The elbow reducer of a robot hangs in the side of its upper arm. This part closes the reducer's mouth, carries its input shaft and holds it to the arm. Datum: the mouth's face on the axis; plus is into the reducer.

- Reducer: housing 62 mm, mouth bore 45 mm and 2 mm deep. An O-ring lies in its face, out to 47.6 mm diameter. Eight M3 threads on 55 mm, at 22.5°.
- Arm: seat for the flange at −6, the floor of a recess 76 mm across; bore 62.5 mm, eight M3 threads on 68.5 mm, at 0°.
- Shaft: 10 mm, up to 6860 rpm. Bearing 10 x 19 x 5, inner face at +1.8. A 16 x 4 mm lip seal keeps grease off the belt.
- Pulley: starts at −11; its belt passes over the inner screws.

All of the joint's torque, 56 N m at peak, passes through this part. 800 a year.

Everything here must share one axis: reducer, arm, bearing and seal. A turned part does that best, and C45 steel holds the bearing's fit and bears the screw heads on a thin flange.

A 44.97 mm pilot, 1.8 mm long, enters the mouth. A 62.43 mm body centres in the arm, and its flat face closes the O-ring. The flange is 75 mm across and 4 mm thick.

Torque goes in by eight screws and out by eight. With M3 at about 3.3 kN and friction of 0.15, the inner ring holds 8 × 3333 × 0.15 × 0.0275 = 110 N m, twice the peak. The belt runs over those inner heads, so they are sunk 3 mm.

From outside, the bore steps from 12 mm, to 16 mm for the seal, to 19.02 mm for the bearing. The bearing's outer ring slides in up to a shoulder and is set with retaining compound. The whole cap ends at −10, 1 mm short of the pulley.

The part in build123d (millimetres):

```python
"""J3 bearing cap."""

import math
from collections import namedtuple
from build123d import *

J2_X, J2_Z, UPPER, ELBOW, FORE, NOSE = 100, 320, 250, 20, 250, 65
CENTRE = (0, 0)
LEAD_IN = 0.5
FIT, SLIDE, FLOAT = 0.03, 0.01, 0.3  # play of a pilot; of a floating bearing on its journal, and along it
PILOT = 2  # depth to which a reducer's output enters its link
TIGHT = 0.01
K5 = 0.005
SLIP = 0.02  # play of an outer ring in a G7 seat
PITCH = {3: 0.5, 4: 0.7, 5: 0.8, 6: 1, 8: 1.25, 10: 1.5}
CLEAR = {3: 3.4, 4: 4.5, 5: 5.5, 6: 6.6, 8: 9}
HEAD = {3: 5.5, 4: 7, 5: 8.5, 6: 10}
BASE_TOP = 164
J1_LEDGE = 121  # seat of the motor plate
SHOULDER_WEB = 51
SHOULDER_FLOOR = 194
UPPER_WEB = 53
ELBOW_FRONT = 61
ELBOW_BOSS = 43.5
FORE_BACK = 95
FORE_WALL = 101.5
FORK_GAP = 28.5
FORE_RIM = 33
WRIST_HALF = 27.5
J6_SEAT = 32.5
FLANGE_D, FLANGE_T, FLANGE_NECK = 55, 4, 37.5
TOOL_PCD, TOOL_BORE, TOOL_PIN, TOOL_PILOT, TOOL_STEP = 31.5, 20, 5, 40, 6  # ISO 9409-1-31.5-4-M5
Servo = namedtuple("Servo", "watts torque side corner pilot pcd screw flange shaft stator brake cap_d cap grams")
SERVO_400 = Servo(400, 1.27, 60, 39.5, 50, 70, 5, 7, 14, 62, 26, 48, 15, 1750)
SERVO_150 = Servo(150, 0.48, 40, 26.8, 30, 46, 3, 5, 8, 62, 15, 26, 22, 850)
SERVO_50 = Servo(50, 0.16, 40, 26.8, 30, 46, 3, 5, 8, 36, 15, 26, 8, 500)
KEY = {8: (3, 1.8), 10: (3, 1.8), 12: (4, 2.5), 14: (5, 3)}
FLAT = 0.5
PULLEY_KEY, CAM_KEY = {"J2": 10, "J3": 8}, {"J2": 14, "J3": 10}
END_SCREW, END_GRIP, END_GAP = {8: 3, 10: 4, 14: 4}, 8, 0.2  # shaft: the screw that clamps its pulley to the shoulder; its length; the shaft ends short of its washer
SET_SCREW = {6: 3, 10: 4, 12: 5}  # shaft: the set screw that holds a hub endwise
Hollow = namedtuple("Hollow", "size ratio torque od ft pcd n screw body depth outz length bore shaft outd opcd on om ind ipcd grams")
HOLLOW = {"J1": Hollow(25, 50, 39, 115, 9, 102, 12, 4, 90, 25.5, 23, 55.5, 29, 35, 76, 57, 12, 4, 42, 35.5, (1428, 420, 200)),
          "J4": Hollow(17, 50, 11, 75, 7, 68.5, 8, 3, 62, 17, 19, 43.5, 19, 23, 50, 36, 8, 3, 32, 25.5, (480, 170, 70))}
J1_FACE, J4_FACE = BASE_TOP + HOLLOW["J1"].outz, FORE_BACK + PILOT
J4_SEAT = J4_FACE - HOLLOW["J4"].outz
Cup = namedtuple("Cup", "series size ratio torque od length mouth teeth pcd n screw outd hub proud opcd on om shaft bearing pilot grams")
CUP = {"J2": Cup("standard", 25, 80, 63, 85, 44, 66, 10, 77, 12, 4, 56, 16, 3, 38, 8, 6, 12, "6801", "6800", (850, 340, 240)),
       "J3": Cup("high-torque", 17, 80, 29, 62, 34, 45, 6.5, 55, 8, 3, 40, 11, 3, 26, 8, 4, 10, "6800", "686", (375, 110, 65)),
       "J5": Cup("short high-torque", 14, 50, 4.8, 50, 19, 37, 4, 44, 6, 3, 34, 7.5, 2.5, 27, 6, 3, 6, "686", "684", (125, 50, 28)),
       "J6": Cup("short high-torque", 14, 50, 4.8, 50, 20.5, 37, 4, 44, 6, 3, 34, 9, 3, 13.5, 6, 3, 6, "686", None, (130, 62, 28))}
Dowel = namedtuple("Dowel", "d length head pcd angle")
DOWEL = {"J1": Dowel(5, 12, 5, 57, 15), "J2": Dowel(5, 12, 5, 38, 22.5), "J3": Dowel(3, 8, 4, 26, 22.5),
         "J4": Dowel(3, 8, 4, 36, 67.5), "J5": Dowel(3, 8, 4, 27, 30), "J6": Dowel(3, 8, 4, 27, 90)}
DOWEL_END = 0.5
CLAMP_RING = {"J2": (49, 25, 3), "J3": (33, 18, 2)}
OIL_CIRCLE, OIL_THREAD, OIL_ANGLES = 59, 5, {"filler": 90, "level": 330, "drain": 285}  # angles in the shoulder's side view
MOUTH, CAP_T, CAP_FLANGE, CAP_GRIP, CAP_PLAY = 2, 10, 4, 7, 0.07  # depth of a reducer's pilot bore; bearing caps of J2 and J3
CAP = {"J2": (102, 93.5, 19, 3), "J3": (75, 68.5, 16, 4)}  # flange, bolt circle, diameter and width of the seal
SEAL_Z = 2 - CAP_T
WRIST_CAP_D, WRIST_CAP_FLANGE, STUB_D, STUB_END = 51, 2, 33, 19
BEARING = {"6801": (12, 21, 5), "6800": (10, 19, 5), "686": (6, 13, 5), "684": (4, 9, 4)}
Support = namedtuple("Support", "bore od width kn grams port seat start")
SUPPORT = {"J2": Support(65, 85, 10, 11.9, 128, 50, 40.5, 45), "J3": Support(50, 65, 7, 6.1, 52, 34, ELBOW_BOSS, 47),
           "J5": Support(30, 42, 7, 2.9, 25, 35, None, WRIST_HALF - 7)}
HOME_D = 3
HOME = {"J2": (50, 270), "J3": (38.5, 190), "J4": (35, 135), "J5": (28, 235), "J6": (22, 90)}  # radius, angle
MITRE_BACK = 16
MITRE_SPACER = (6, 8, 3)  # between gear and bearing: it takes the thrust, and its grade sets the backlash
Belt = namedtuple("Belt", "pitch width teeth driven driver height motor plate screw ears")
BELT = {"J1": Belt(3, 9, 110, 56, 35, 11, SERVO_400, 5, 5, [(20, 39), (-20, 39), (-20, -39), (20, -39)]),
        "J2": Belt(3, 9, 115, 40, 40, 11, SERVO_400, 5, 4, [(36.5, 0), (0, 36.5), (-36.5, 0), (-4, -36.5)]),
        "J3": Belt(3, 6, 133, 28, 32, 9.3, SERVO_150, 3, 4, [(27, -6), (-6, 25), (-26.5, -14)]),
        "J4": Belt(2, 6, 107, 60, 46, 9.3, SERVO_50, 3, 3, [(24.5, -15.8), (-9.5, 37.5), (-15, 28)]),  # a driver reaches all three from the elbow's back
        "J5": Belt(2, 4, 111, 39, 30, 6.3, SERVO_50, 3, 3, [(26.5, 0), (0, 26.5), (-26.5, 0), (0, -26.5)]),
        "J6": Belt(2, 4, 174, 48, 48, 6.3, SERVO_50, 3, 3, [(26, -12), (26, 2), (0, 26.5)])}
Sleeve = namedtuple("Sleeve", "end bore tube seat flange t screws")
SLEEVE = {"J1": Sleeve(116, 22.5, 27.4, 30, 49, 2, [(-21, 0), (21, 0)]), "J4": Sleeve(44, 16, 18, 20, 30, 2.5, [(-12.5, 0), (12.5, 0)])}
POST = 12  # pillars of the J4 motor plate


def frame(origin, z, x):
    return Plane(origin=origin, x_dir=x, z_dir=z).location


def slant(angle):
    """A direction in a link's side view."""
    return math.cos(math.radians(angle)), 0, math.sin(math.radians(angle))


X, Y, Z = Vector(1, 0, 0), Vector(0, 1, 0), Vector(0, 0, 1)
BELT_SLANT = {"J2": 224.5, "J3": 268.5}
STAGE = {"J1": frame((0, 0, J1_LEDGE), Z, -X), "J2": frame((J2_X, -SHOULDER_WEB, J2_Z), -Y, slant(BELT_SLANT["J2"])),
         "J3": frame((0, -UPPER_WEB, UPPER), -Y, slant(BELT_SLANT["J3"])), "J4": frame((ELBOW_FRONT - POST - BELT["J4"].plate, 0, ELBOW), X, -Z) * Rot(0, 0, 14.2),
         "J5": frame((FORE, -FORE_RIM, 0), -Y, -X), "J6": frame((FORE, FORE_RIM, 0), Y, slant(189.5))}
REDUCER = {"J1": Pos(0, 0, BASE_TOP) * Rot(0, 0, 15), "J2": frame((J2_X, CAP_T - CAP_FLANGE - SHOULDER_WEB, J2_Z), Y, slant(BELT_SLANT["J2"])),
           "J3": frame((0, CAP_T - CAP_FLANGE - UPPER_WEB, UPPER), Y, slant(BELT_SLANT["J3"])), "J4": frame((J4_SEAT, 0, ELBOW), X, Y) * Rot(0, 0, 22.5),
           "J5": frame((FORE, -FORK_GAP, 0), Y, X), "J6": frame((J6_SEAT, 0, 0), X, Z)}


def on(axis, level):
    """The sketch plane across an axis; its coordinates are (y, z), (x, z) or (x, y)."""
    return {"X": Plane.YZ.offset(level), "Y": Plane.XZ.offset(-level), "Z": Plane.XY.offset(level)}[axis]


def ring(pcd, count, start=0, at=CENTRE):
    turns = [math.radians(start + 360 * k / count) for k in range(count)]
    return [(at[0] + pcd / 2 * math.cos(t), at[1] + pcd / 2 * math.sin(t)) for t in turns]


def box(u0, u1, v0, v1, r=0):
    return [(u0 + r, v0 + r, r), (u1 - r, v0 + r, r), (u1 - r, v1 - r, r), (u0 + r, v1 - r, r)]


def arcs(outline):
    """Each circle with the angle of the outward normal where its arc starts, and the arc's sweep."""
    normals = [math.atan2(b[1] - a[1], b[0] - a[0]) - math.acos((a[2] - b[2]) / math.dist(a[:2], b[:2])) for a, b in zip(outline, [*outline[1:], outline[0]])]
    return [(*c, normals[k - 1], (normals[k] - normals[k - 1]) % math.tau - math.tau * (c[2] < 0)) for k, c in enumerate(outline)]


def face_of(outline):
    if len(outline) == 1:
        return Face(Wire.make_circle(outline[0][2], Plane((*outline[0][:2], 0))))
    spans = [[Vector(u + r * math.cos(a + sweep * f), v + r * math.sin(a + sweep * f)) for f in (0, 0.5, 1)] for u, v, r, a, sweep in arcs(outline)]
    edges = []
    for span, following in zip(spans, [*spans[1:], spans[0]]):
        if (span[0] - span[2]).length > 1e-6:
            edges.append(Edge.make_three_point_arc(*span))
        edges.append(Edge.make_line(span[2], following[0]))
    return Face(Wire(edges))


def pad(axis, outline, start, end, draft=0, mode=Mode.ADD):
    """Extrudes an outline from one level to another."""
    plane, way = on(axis, start), {"X": X, "Y": Y, "Z": Z}[axis] * math.copysign(1, end - start)
    sketch = face_of(outline if plane.z_dir.dot(way) > 0 else [(u, -v, r) for u, v, r in outline[::-1]])
    solid = extrude(sketch, amount=abs(end - start), taper=draft, mode=Mode.PRIVATE).solid()
    add(solid.moved(frame(plane.origin, way, plane.x_dir)), mode=mode)


def hollow(axis, outline, start, end, draft=0):
    return pad(axis, outline, start, end, draft, Mode.SUBTRACT)


def turn(profile, mode=Mode.ADD):
    """Revolves a profile of (r, z) about z."""
    return revolve(Face(Wire.make_polygon([(r, 0, z) for r, z in profile])), Axis.Z, mode=mode)


Cut = namedtuple("Cut", "kind axis top floor where d", defaults=[0])


def machine(cuts):
    """Takes the machined features out of the part that is being built."""
    for cut in cuts:
        depth, down = abs(cut.top - cut.floor), math.copysign(1, cut.floor - cut.top)
        if cut.kind in ("face", "pocket"):
            hollow(cut.axis, cut.where, cut.top - down, cut.floor)
        elif cut.kind == "groove":
            with BuildSketch(mode=Mode.PRIVATE) as slot:
                SlotArc(Edge.make_circle(cut.where[0], start_angle=cut.where[1], end_angle=cut.where[2]), cut.d)
            extrude(on(cut.axis, cut.top) * slot.sketch_local.face(), amount=depth, both=True, mode=Mode.SUBTRACT)
        else:
            r, lead = cut.d / 2, LEAD_IN * (cut.kind == "seat" and depth > 1)
            profile = [(0, 0), (r + lead, 0), *([(r, lead)] if lead else []), (r, depth), (0, depth)]
            if cut.kind == "tap":  # the core drill goes three pitches deeper
                core, end = r - PITCH[cut.d] / 2, depth + 3 * PITCH[cut.d]
                profile[-1:] = [(core, depth), (core, end), (0, end)]
            tool, way = turn(profile, Mode.PRIVATE).solid(), {"X": X, "Y": Y, "Z": Z}[cut.axis] * down
            add([tool.moved(Plane(on(cut.axis, cut.top).from_local_coords(tuple(p[:2])), z_dir=way).location) for p in cut.where], mode=Mode.SUBTRACT)


def home_spot(joint, at=CENTRE):
    return ring(2 * HOME[joint][0], 1, HOME[joint][1], at)


def dowel_spot(joint):
    return ring(DOWEL[joint].pcd, 1, DOWEL[joint].angle)


J6_SHOULDER = MITRE_BACK + MITRE_SPACER[2]


def steps(start, *lengths):
    """One side of a turned profile: (diameter, z up to which it runs), from start on."""
    points = []
    for d, z in lengths:
        points += [(d / 2, start), (d / 2, z)]
        start = z
    return points


def broken(side, outward, c=0.3):
    """The same with every outside edge chamfered."""
    padded, points = [(side[0][0] - outward * 9, side[0][1]), *side, (side[-1][0] - outward * 9, side[-1][1])], []
    for before, (r, z), after in zip(padded, side, padded[2:]):
        if before[1] == z and outward * (r - before[0]) > 2 * c:
            points += [(r - outward * c, z), (r, z + c)]
        elif after[1] == z and outward * (r - after[0]) > 2 * c:
            points += [(r, z - c), (r - outward * c, z)]
        else:
            points.append((r, z))
    return points


def pulley_half(belt):
    return belt.width / 2 + (0.8 if belt.width < 6 else 1.25)


def pulley_z(joint):
    """The middle of the belt, along its reducer's axis."""
    return round((REDUCER[joint].inverse() * STAGE[joint] * Pos(0, 0, BELT[joint].height)).position.Z, 3)


def flat(start, end):
    """The flat of a 6 mm shaft."""
    return Cut("face", "X", 3, 3 - FLAT, box(-3, 3, start, end))


def key_outline(shaft, start, length):
    r = KEY[shaft][0] / 2
    return [(0, start + r, r), (0, start + length - r, r)]


def keyway(shaft, start, length):
    return Cut("pocket", "X", shaft / 2, shaft / 2 - KEY[shaft][1], key_outline(shaft, start, length))


def cam_set(cup):
    return MOUTH + cup.teeth + SET_SCREW[cup.shaft] / 2 + 1


def cam_top(cup):
    return 2 * cam_set(cup) - MOUTH - cup.teeth


def pulley_seat(joint):
    return CUP[joint].shaft - 2 * (joint in CAP)


Turned = namedtuple("Turned", "outside inside cuts")
SPIGOT, COLLAR_END, SLEEVE_GRIP = MOUTH - 0.2, 3, 5.5
CROSS_PULLEY, STUB_TOP = FORE_RIM + BELT["J6"].height, FORE_RIM + WRIST_CAP_FLANGE
OIL_PORTS = {name: ring(OIL_CIRCLE, 1, BELT_SLANT["J2"] - angle)[0] for name, angle in OIL_ANGLES.items()}
TURNED = {}
for j in ("J2", "J3", "J5"):
    cup = CUP[j]
    (d, od, wide), (journal, _, long), hub = BEARING[cup.bearing], BEARING[cup.pilot], cup.length - cup.hub
    outer, inner = (pulley_z(j) + side * pulley_half(BELT[j]) for side in (-1, 1))
    journals = (d + K5, SPIGOT), (d + 2, COLLAR_END), (d, hub - FLOAT), (journal - SLIDE, hub + long)
    if j == "J5":
        back = FORK_GAP - STUB_TOP
        TURNED["J5 input shaft"] = Turned(steps(outer, *journals), [], [flat(outer, inner), flat(MOUTH + cup.teeth, hub)])
        TURNED["J5 bearing cap"] = Turned(steps(back, (WRIST_CAP_D, FORK_GAP - FORE_RIM), (cup.mouth - FIT, SPIGOT)), steps(back, (od - 2.5, SPIGOT - wide), (od + SLIP, SPIGOT)),
                                          [Cut("drill", "Z", back, back + WRIST_CAP_FLANGE, ring(cup.pcd, cup.n), CLEAR[3])])
        continue
    (flange, pcd, seal, _), far, seat = CAP[j], SUPPORT[j], pulley_seat(j)
    TURNED[f"{j} input shaft"] = Turned(steps(outer + END_GAP, (seat, inner), *journals), [],
                                        [keyway(seat, outer - 3, PULLEY_KEY[j] + END_GAP + 3), keyway(d, cam_top(cup) - CAM_KEY[j], CAM_KEY[j]),
                                         Cut("tap", "Z", outer + END_GAP, outer + END_GRIP, [CENTRE], END_SCREW[seat])])
    across, bore, thick = CLAMP_RING[j]
    TURNED[f"{j} clamp ring"] = Turned(steps(0, (across, thick)), steps(0, (bore, thick)), [Cut("drill", "Z", thick, 0, ring(cup.opcd, cup.on), CLEAR[cup.om])])
    TURNED[f"{j} bearing cap"] = Turned(steps(-CAP_T, (flange, CAP_FLANGE - CAP_T), (cup.od + 0.5 - CAP_PLAY, 0), (cup.mouth - FIT, SPIGOT)),
                                        steps(-CAP_T, (d + 2, SEAL_Z), (seal, SPIGOT - wide), (od + SLIP, SPIGOT)),
                                        [Cut("drill", "Z", -CAP_T, CAP_FLANGE - CAP_T, ring(pcd, 8), CLEAR[cup.screw]), Cut("drill", "Z", -CAP_T, 0, ring(cup.pcd, cup.n, 180 / cup.n), CLEAR[cup.screw]),
                                         Cut("bore", "Z", -CAP_T, -CAP_GRIP, ring(cup.pcd, cup.n, 180 / cup.n), HEAD[cup.screw] + 1),
                                         *[Cut("tap", "Z", -CAP_T, SPIGOT, list(OIL_PORTS.values()), OIL_THREAD)] * (j == "J2")])
    lip = far.start + far.width + FLOAT - far.seat
    TURNED[f"{j} support sleeve"] = Turned(steps(-3, (far.port - FIT, 0), (far.bore - SLIDE, lip), (far.bore + 4, lip + 1.2)),
                                           [(far.port / 2 - 1, -3), (far.port / 2 - 1.5, -2), (far.port / 2 - 1.5, lip - 1.5), (far.port / 2 - 1.1, lip + 0.4), (far.port / 2 - 0.3, lip + 1.2)],
                                           [Cut("drill", "Z", lip + 1.2, 0, ring(far.port + 7, 6), CLEAR[3]), Cut("bore", "Z", lip + 1.2, SLEEVE_GRIP, ring(far.port + 7, 6), 6)])
J6_TIP, CROSS_ENDS = J6_SEAT + cam_top(CUP["J6"]), [CROSS_PULLEY + side * pulley_half(BELT["J6"]) for side in (-1, 1)]
TURNED["J6 input shaft"] = Turned(steps(6, (6 + K5, J6_SHOULDER + 5), (8, J6_SEAT - 5), (6 + K5, J6_TIP)), [], [flat(6, MITRE_BACK + 1), flat(J6_SEAT + MOUTH + CUP["J6"].teeth, J6_TIP)])
TURNED["J6 cross shaft"] = Turned(steps(6, (6 + K5, STUB_END + 5), (8, STUB_TOP - 6), (6 + K5, CROSS_ENDS[1])), [], [flat(6, MITRE_BACK + 1), flat(*CROSS_ENDS)])
TURNED["Wrist stub axle"] = Turned(steps(STUB_END, (SUPPORT["J5"].bore - SLIDE, WRIST_HALF + FLOAT), (STUB_D - FIT, FORE_RIM), (WRIST_CAP_D, STUB_TOP)), steps(STUB_END, (BEARING["686"][1] + SLIP, STUB_TOP - 1), (10.5, STUB_TOP)),
                                   [Cut("drill", "Z", STUB_TOP, FORE_RIM, ring(CUP["J5"].pcd, 4), CLEAR[3])])
TURNED["J6 bearing retainer"] = Turned(steps(0, (CUP["J6"].mouth - FIT, MOUTH - 0.1)), steps(0, (10.5, MOUTH - 0.1)), [])
J6_FACE, TOOL_FLOOR = J6_SEAT + CUP["J6"].length, NOSE - TOOL_STEP - CUP["J6"].om  # the screws' heads lie under the tool's bore
TURNED["Tool flange"] = Turned(steps(J6_FACE - PILOT, (FLANGE_NECK, NOSE - TOOL_STEP - FLANGE_T), (FLANGE_D, NOSE - TOOL_STEP), (TOOL_PILOT - 2 * SLIDE, NOSE)),
                               steps(J6_FACE - PILOT, (CUP["J6"].outd, J6_FACE), (7, TOOL_FLOOR), (TOOL_BORE, NOSE)),
                               [Cut("drill", "Z", TOOL_FLOOR, J6_FACE, ring(CUP["J6"].opcd, CUP["J6"].on), CLEAR[3]), Cut("tap", "Z", NOSE, NOSE - 8, ring(TOOL_PCD, 4, 45), 5),
                                Cut("ream", "Z", NOSE, NOSE - TOOL_STEP, ring(TOOL_PCD, 1), TOOL_PIN), Cut("ream", "Z", J6_FACE, J6_FACE + DOWEL["J6"].length - DOWEL["J6"].head + DOWEL_END, dowel_spot("J6"), DOWEL["J6"].d - 2 * TIGHT),
                                Cut("ream", "Z", NOSE - TOOL_STEP, NOSE - TOOL_STEP - FLANGE_T - 0.5, home_spot("J6"), HOME_D)])
for j, seat, wall in (("J1", J1_FACE + 2, SHOULDER_FLOOR), ("J4", J4_FACE + 1.5, FORE_WALL)):
    tube = SLEEVE[j]
    r, face = tube.bore / 2, wall + tube.t
    tail = [(tube.tube / 2 - 0.6, tube.end), (r + 0.1, tube.end + 1), (r, tube.end + 3)]  # both mouths are flared
    TURNED[f"{j} cable sleeve"] = Turned(steps(tube.end, (tube.tube, seat), (tube.seat - 2 * FIT, wall), (tube.flange, face)),
                                         [*tail, (r, seat + 1), (tube.seat / 2 - 0.3, face)], [Cut("drill", "Z", face, wall, tube.screws, CLEAR[3])])
TURNED = {name: Turned(broken(t.outside, 1), broken(t.inside, -1) if t.inside and "sleeve" not in name else t.inside, t.cuts) for name, t in TURNED.items()}


def turned_blank(name):
    outside, inside, _ = TURNED[name]
    with BuildPart() as blank:
        turn(outside + (inside or [(0, outside[0][1]), (0, outside[-1][1])])[::-1])
    return blank.part


name = "J3 bearing cap"

with BuildPart() as piece:
    add(turned_blank(name))
    machine(TURNED[name].cuts)

result = piece.part
```
